Six posts hold the roof of a small racing quadcopter 30 mm above its base plate, which makes 18,000 a year. An M3 screw enters each post on its axis from below by 6 mm, and another from above by up to 6.5 mm. Motor leads pass close beside the posts, so they must be slim. In flight a post carries about 1 N, but the 0.48 kg craft tumbles, and one post may take the whole landing: allow 500 N along it. Weight counts, and the posts are in plain view outdoors.

The landing sets the section, not flight. Aluminium 6061 turned from bar is light, holds a thread and takes anodising for outdoor use.

Both ends are tapped M3 for 7.5 mm, 1 mm more than the longest screw needs, with the drill going 10 mm deep for the tap's run-out. The ends are 5.5 mm across for 7 mm, which leaves 1.25 mm of wall round the thread; over its last 0.5 mm, which no screw reaches, the wall thins to 1.04 mm. Between them the post narrows to 4.5 mm to save weight.

The weakest section is where the 2.5 mm drilling runs on into the waist: 11 mm² of metal, or 45 MPa at 500 N, far below the alloy's yield of about 275. The post is symmetrical end for end, so it cannot be fitted upside down.

The model, in build123d:

```python
"""Standoff."""

import math
from build123d import *

STANDOFF_L, STANDOFF_D, STANDOFF_WAIST, STANDOFF_END, STANDOFF_TAPER = 30, 5.5, 4.5, 7, 1.2
STANDOFF_THREAD, STANDOFF_DRILL = 7.5, 10
EDGE, MOUTH = 0.3, 0.15  # lead-in chamfers, and those of tapped holes


def turned(points):
    """The half section of a round piece, as radius and height."""
    with BuildSketch(Plane.XZ, mode=Mode.PRIVATE) as section:
        with BuildLine():
            Polyline(points, close=True)
        make_face()
    return section.sketch


def drill_point(diameter):
    return diameter / 2 / math.tan(math.radians(59))


end, waist, middle = STANDOFF_D / 2, STANDOFF_WAIST / 2, STANDOFF_L / 2
half = [(0, STANDOFF_DRILL + drill_point(2.5)), (1.25, STANDOFF_DRILL), (1.25, STANDOFF_THREAD), (1.5, STANDOFF_THREAD), (1.5, MOUTH), (1.5 + MOUTH, 0),
        (end - EDGE, 0), (end, EDGE), (end, STANDOFF_END), (waist, STANDOFF_END + STANDOFF_TAPER)]
with BuildPart() as standoff:
    revolve(turned(half + [(r, 2 * middle - z) for r, z in reversed(half)]), Axis.Z)

result = standoff.part
```
